On a drone's propeller, two folding blades swing on 8 mm ground pivot bolts, 30 mm each side of the rotor's axis. This part is the upper support of both bolts; the lower one is a 4 mm floor, 13 mm beneath it. Between them sit the blade roots, rounded to 17 mm radius, with 30 mm friction discs that rub on this part's underside under a 300 N spring. Four M4 screws on a 17 mm square, centred on the axis, pass down through it into the motor. At full speed each blade pulls outward with 5.3 kN, and 2.9 kN of that reaches this part. It spins at up to 4,400 rpm in rain and spray. The yearly number is 720.

The blades' pull lies in the part's own plane, so a flat plate does the job. It is laser cut from 3 mm 6061-T6. A pivot bolt presses on its hole with 2,900 / (8 × 3) = 121 MPa, against a yield of about 276. The section beside the hole, 25.9 × 3 mm, sees only 37 MPa.

The outline is a slot shape, 94 mm long and 34 mm wide. Its round ends follow the blade roots, so the friction discs are fully backed and no corner stands out in the airflow. It is also symmetrical about the axis, which keeps it in balance.

The pivot holes are reamed to 8.1 mm after cutting, because a laser's edge is too rough and tapered to carry a ground bolt. The four screw holes are plain 4.5 mm clearance.

CAD program (FreeCAD, mm):

```python
"""Hub cover."""

import FreeCAD as App
import Part
from FreeCAD import Vector

CLEAR = {3: 3.4, 4: 4.5, 5: 5.5, 6: 6.6}  # clearance holes, ISO 273 medium
HUB_SCREWS = [(x, y) for x in (-8.5, 8.5) for y in (-8.5, 8.5)]
PIVOT_R = 30
ROOT_R = 17
PIVOT_D = 8
YOKE_TOP_T = 3


def holes(points, d):
    return [Part.makeCylinder(d / 2, YOKE_TOP_T, Vector(x, y, 0)) for x, y in points]


def yoke_outline():
    right = Part.Arc(
        Vector(PIVOT_R, -ROOT_R, 0),
        Vector(PIVOT_R + ROOT_R, 0, 0),
        Vector(PIVOT_R, ROOT_R, 0),
    )
    top = Part.LineSegment(Vector(PIVOT_R, ROOT_R, 0), Vector(-PIVOT_R, ROOT_R, 0))
    left = Part.Arc(
        Vector(-PIVOT_R, ROOT_R, 0),
        Vector(-PIVOT_R - ROOT_R, 0, 0),
        Vector(-PIVOT_R, -ROOT_R, 0),
    )
    bottom = Part.LineSegment(Vector(-PIVOT_R, -ROOT_R, 0), Vector(PIVOT_R, -ROOT_R, 0))
    return Part.Face(Part.Wire([g.toShape() for g in (right, top, left, bottom)]))


def make_hub_cover():
    cover = yoke_outline().extrude(Vector(0, 0, YOKE_TOP_T))
    screws = holes(HUB_SCREWS, CLEAR[4])
    pivots = holes([(-PIVOT_R, 0), (PIVOT_R, 0)], PIVOT_D + 0.1)
    return cover.cut(screws + pivots)


result = make_hub_cover()
Part.show(result)
```
